Design the front foot of a 62 kg open transformer that is bolted to a cabinet's steel floor.

- Datum: the floor, the core's front face and the core's middle.
- Core: the lower yoke's face is 300 mm long and runs from 1 to 71 mm above the floor. The foot helps to squeeze its loose sheets together.
- Two M8 studs do the squeezing, at 102 mm left and right and 36 mm up. They run in insulating sleeves 10 mm across, with 22 mm washers in front.
- Floor bolts: two M8, at 152.5 mm left and right, 25 mm in front of the core.
- An M6 earthing stud starts from the foot's rear face, in the middle, 11 mm up, and runs back under the iron in a notch.
- Load: half the weight, 62 x 9.81 / 2 = 304 N.
- Room: 360 mm long, 50 mm forward of the core, and 71 mm high, where the coils begin.
- Air in a ventilated cabinet, up to 40 °C.
- 600 a year.

One folded sheet can both press on the yoke and stand on the floor. At 600 a year, laser cutting and a press brake need no tools of their own. DC01, 2 mm thick, folds with a 2 mm inside radius and takes a welded M6 stud. Yellow zinc goes on after that weld.

The web is 58 mm high and lies flat on the core. A lip at the top, reaching 10 mm from the core, stiffens it between the studs, which are 204 mm apart. The sole runs 50 mm forward and ends in a toe 10 mm high that stiffens its free edge.

The stud holes are 10.5 mm, to pass the 10 mm sleeves. If the sleeves carry the weight, each hole bears 152 / (10 x 2) = 7.6 MPa.

The floor slots are 10 x 20 mm, long in the depth direction. An M8 bolt has 6 mm of play each way there and 1 mm sideways. The length of 356 mm leaves 20.5 mm of steel outside each slot.

The model, in build123d:

```python
"""Front foot."""

from build123d import *

YOKE = 70
STACK = 80
CORE_Z = 1
CLAMP_L, CLAMP_T, LIP = 356, 2, 10
FOOT_W = 50
FOOT_H = 58
FIXING_X, FIXING_Y, FIXING_SLOT = 305, 130, (20, 10)  # floor bolts: pitch along the foot, pitch to those of the foot behind the core, and slot
STUD_X, STUD_HOLE = 102, 10.5
LOW_Z = CORE_Z + YOKE / 2


def foot_profile():
    """Middle line of the sheet (y, z): top lip, web, sole, toe."""
    m = CLAMP_T / 2
    return [(LIP, FOOT_H - m), (m, FOOT_H - m), (m, m), (FOOT_W - m, m), (FOOT_W - m, LIP)]


def bent(profile, t, length, radius):
    """Sheet bent along x."""
    with BuildPart() as sheet:
        with BuildSketch(Plane.YZ):
            with BuildLine():
                FilletPolyline(profile, radius=radius + t / 2)
            trace(line_width=t)
        extrude(amount=length / 2, both=True)
    return sheet.part


def folded(profile, t, length):
    """Bent with an inside radius of one thickness, and its free corners rounded."""
    with BuildPart() as sheet:
        add(bent(profile, t, length, t))
        corners = [Vector(end * length / 2, *profile[k]) for end in (-1, 1) for k in (0, -1)]
        fillet([sheet.edges().sort_by_distance(corner)[0] for corner in corners], t)
    return sheet.part


with BuildPart() as foot:
    add(folded(foot_profile(), CLAMP_T, CLAMP_L))
    with BuildSketch(Plane.XZ), Locations((0, LOW_Z)), GridLocations(2 * STUD_X, 0, 2, 1):
        Circle(STUD_HOLE / 2)
    extrude(amount=-CLAMP_T, mode=Mode.SUBTRACT)
    with BuildSketch(), Locations((0, (FIXING_Y - STACK) / 2)), GridLocations(FIXING_X, 0, 2, 1):
        SlotOverall(*FIXING_SLOT, rotation=90)
    extrude(amount=CLAMP_T, mode=Mode.SUBTRACT)

result = foot.part
```
